The thigh cuffs need a bright accent near each side. It is for looks only, but it rubs on clothing and must not catch or come off.

The cuff's shell is a plain cylinder of 74 mm radius with an upright axis and a 2.5 mm wall. At least 1.5 mm of its wall must remain everywhere. Measured across from the middle of its front (x) and up from mid-height (y), the free area lies between a raised panel ending at x = 21 and a strap slot that starts at x = 47 and spans y = ±19.5. At x = 46 the shell's edges are at y = ±31. Sweat and rain reach it. There are two on each of two cuffs, 8,000 a year altogether.

A slim bow fits the free area best, because it can bend round the strap slot. Its middle is at x = 42 and its ends are at x = 46, y = ±27. At 2.2 mm wide it stays at least 1.5 mm from the slot and about 3 mm from the shell's edges.

Glued on the surface, so narrow a strip would peel when cloth drags across it. I sink it 0.7 mm, so that the groove's sides take the drag and 1.8 mm of wall is left. The groove is 0.1 mm larger all round, so the bow is also glued in, with a glue that bonds ABS to the shell's PA6 and stands sweat. It stands 0.5 mm proud, enough to catch the light, and its ends are round. Its sides run straight forward while the shell slopes away by about 35°, so at 1 mm proud and with a plain edge it would catch clothing: the edge toward the cuff's middle would be sharp and overhang the shell by about 0.7 mm. At 0.5 mm proud a plain edge would still overhang by over 0.3 mm, so the outer edge is also rounded all round. Its radius is 0.5 mm, as much as the bow stands proud, so the rounding rises square from the shell and leaves no overhang.

It is moulded in ABS to the shell's curve, so it lies in the groove without spring, and painted metallic. The bow is the same upside down, so turning it by 180° makes it fit the other side of the cuff.

The model, in CadQuery:

```python
"""Cuff trim."""

import math

import cadquery as cq

CUFF_R = 74
CUFF_TRIM, CUFF_TRIM_HEIGHT, CUFF_TRIM_W, CUFF_TRIM_PROUD = (42, 46), 54, 2.2, 0.5  # the bright bow: x of its middle, and of its ends
CUFF_TRIM_SUNK = 0.7


def drum(radius, centre_depth):
    """A wide cylinder along Y behind the XY plane: the curve of a hip or a thigh."""
    return cq.Workplane("XZ").center(0, -centre_depth).circle(radius).extrude(100, both=True)


(middle, ends), reach = CUFF_TRIM, CUFF_TRIM_HEIGHT / 2
bow_r = (reach**2 + (ends - middle) ** 2) / (2 * (ends - middle))
bow_angle = math.asin(reach / bow_r)
left, right = bow_r + CUFF_TRIM_W / 2, bow_r - CUFF_TRIM_W / 2  # radii of the bow's two long sides


def on_bow(radius, angle):
    """A point about the bow's centre, its angle measured from the bow's middle."""
    return (middle + bow_r - radius * math.cos(angle), radius * math.sin(angle))


tip_x = ends + CUFF_TRIM_W / 2 * math.sin(bow_angle)
tip_y = reach + CUFF_TRIM_W / 2 * math.cos(bow_angle)

bow = (
    cq.Workplane("XY")
    .moveTo(*on_bow(left, -bow_angle))
    .threePointArc(on_bow(left, 0), on_bow(left, bow_angle))
    .threePointArc((tip_x, tip_y), on_bow(right, bow_angle))
    .threePointArc(on_bow(right, 0), on_bow(right, -bow_angle))
    .threePointArc((tip_x, -tip_y), on_bow(left, -bow_angle))
    .close()
    .extrude(-30)
    .intersect(drum(CUFF_R + CUFF_TRIM_PROUD, CUFF_R))
    .cut(drum(CUFF_R - CUFF_TRIM_SUNK, CUFF_R))
)

# the outer edge's radius is as much as the bow stands proud, so that nothing overhangs the shell
result = (
    bow.edges()
    .filter(lambda edge: all(math.hypot(v.X, v.Z + CUFF_R) > CUFF_R for v in edge.Vertices()))
    .fillet(CUFF_TRIM_PROUD)
)
```
